- Clamps three spring-steel drive discs, together 3.6 mm thick, to the coupling hub of a 60 kVA generator's rotor.
- Datum: the shaft line and the disc pack's face on the flywheel side.
- Behind the pack, the hub's flange is 148 mm across and has eight M12 threads, evenly spaced on a 120 mm circle.
- The shaft's nose, 50 mm in diameter, fits the discs' bores to centre the rotor and stands 6 mm out of the pack.
- The flywheel's web lies 22.4 mm ahead of the datum. Bolt heads 9.6 mm high stand on it within a radius of 47 mm. The recess is at least 280 mm across.
- Torque is 375 N m at 1500 rpm. The clamped faces pass it on by friction.
- Dusty, damp cooling air reaches the joint.
- 300 a year.

Each bolt's share of the torque is 375 / (0.06 x 8) = 781 N. At an assumed friction of 0.15, that needs 781 / 0.15 = 5.2 kN of clamping force a bolt. The discs are only 1.2 mm thick, so the bolt heads must not bear on them directly. A flat ring of S235, 6 mm thick, spreads their force.

It is laser cut, as a flat ring with round holes needs no tool of its own. The outside is 148 mm, like the hub's flange, so both faces of the pack are gripped out to nearly the same radius.

The bore is 51 mm and clears the nose by 0.5 mm all round. The discs' own bores therefore centre the rotor, and the plate cannot fight them. Eight 13.5 mm holes pass the M12 bolts and leave 7.25 mm of rim outside them.

At 6 mm the plate stays 6.8 mm clear of the flywheel's bolt heads. Zinc of 8 µm stops rust and adds no soft paint under the bolts.

CAD program (FreeCAD, mm):

```python
"""Pressure plate, drawn in the generator set's frame.

The shaft line runs along X at y = 0, z = 650. The disc pack's face lies at x = 60.4, and the flywheel towards -X.
"""

import math

import FreeCAD as App
import Part
from FreeCAD import Vector


def polar(radius, angle, centre=(0, 0)):
    return (centre[0] + radius * math.cos(math.radians(angle)), centre[1] + radius * math.sin(math.radians(angle)))


AXIS_Z = 650  # height of the shaft line
AXIS = (0, AXIS_Z)
SAE_X = 100
DISC_X = SAE_X - 39.6
HUB_CIRCLE = 120
HUB_D = 148
PRESSURE_T = 6
PILOT_D = 50
X = Vector(1, 0, 0)


def bolt_circle(d, count, start=0, centre=AXIS):
    return [polar(d / 2, start + 360 * k / count, centre) for k in range(count)]


def boss(start, end, d, centre):
    """Makes a cylinder along X, with its centre given as (y, z)."""
    return Part.makeCylinder(d / 2, end - start, Vector(start, *centre), X)


CLEAR = {4: 4.5, 5: 5.5, 6: 6.6, 8: 9, 10: 11, 12: 13.5}


def hub_bolts():
    return bolt_circle(HUB_CIRCLE, 8, 22.5)


part = boss(DISC_X - PRESSURE_T, DISC_X, HUB_D, AXIS)
part = part.cut(boss(DISC_X - PRESSURE_T, DISC_X, PILOT_D + 1, AXIS))
part = part.cut([boss(DISC_X - PRESSURE_T, DISC_X, CLEAR[12], c) for c in hub_bolts()])

result = part
Part.show(result)
```
